A servo reads its output angle from a small magnet on the end of the output shaft. This part carries that magnet. Distances run rearward from the shaft's end shoulder.
- Shaft: steel, with a tail 3.97 mm across and 3.5 mm long beyond the shoulder.
- Magnet: disc 5 × 3 mm, magnetised across its diameter, centred on the shaft.
- Sensor: its face lies at 9.7 mm and wants the magnet 1 mm away. The field must not be drawn off by steel or by the holder.
- For repair, the shaft is withdrawn with magnet and holder through a bearing of 6 mm bore.
- Motion: 70 rpm, no outside load; up to 80 °C.
- Yearly need: 1,500.

The sensor's 1 mm gap puts the magnet's outer face at 9.7 − 1 = 8.7 mm, and that is the holder's length. It must not conduct the field, which rules out steel. Brass C360 is non-magnetic and turns cleanly at this size.

The bearing sets the outside: 5.9 mm passes the 6 mm bore. The magnet's seat is 5.08 mm across and 3 mm deep, which leaves a wall of 0.41 mm and room for glue. The magnet sits flush.

A 4 mm bore takes the shaft's tail, with 0.03 mm for retaining compound. The bore runs on to the magnet, so 2.2 mm of air separates magnet and steel.

An off-centre magnet would falsify the angle. Outside, bore and seat are therefore turned in one holding, and at its other end the part is only faced and the bore's edge chamfered by 0.2 mm.

The model, in CadQuery:

```python
"""Magnet holder.

z = 0 is the magnet's outer face, and Z runs forward to the shaft's shoulder at z = 8.7.
The levels among the constants count from the middle of the servo's case.
"""

import cadquery as cq

CASE_D = 34
REAR = -CASE_D / 2
REAR_SEAM = REAR + 4.5
WHEEL_FLOOR = 3.3
BEARING_BORE = 6
REAR_BEARING_B = 5
REAR_BEARING_Z = WHEEL_FLOOR - REAR_BEARING_B
JOURNAL_REAR = REAR_BEARING_Z - 0.2
TAIL_D = 4
MAGNET_D, MAGNET_H, MAGNET_PLAY, CHIP_H, MAGNET_GAP = 5, 3, 0.08, 0.9, 1
MAGNET_Z = REAR_SEAM + CHIP_H + MAGNET_GAP
HOLDER_D, HOLDER_EDGE = BEARING_BORE - 0.1, 0.2  # it passes the bearing when the shaft is withdrawn


def section(*points):
    """Half section (radius, z) of a turned piece."""
    return cq.Workplane("XZ").polyline(points).close()


length, pocket, bore = JOURNAL_REAR - MAGNET_Z, (MAGNET_D + MAGNET_PLAY) / 2, TAIL_D / 2
r, e = HOLDER_D / 2, HOLDER_EDGE
holder = section(
    (pocket, 0), (r - e, 0), (r, e), (r, length),
    (bore + e, length), (bore, length - e), (bore, MAGNET_H), (pocket, MAGNET_H),
).revolve(360, (0, 0, 0), (0, 1, 0))

result = holder
```
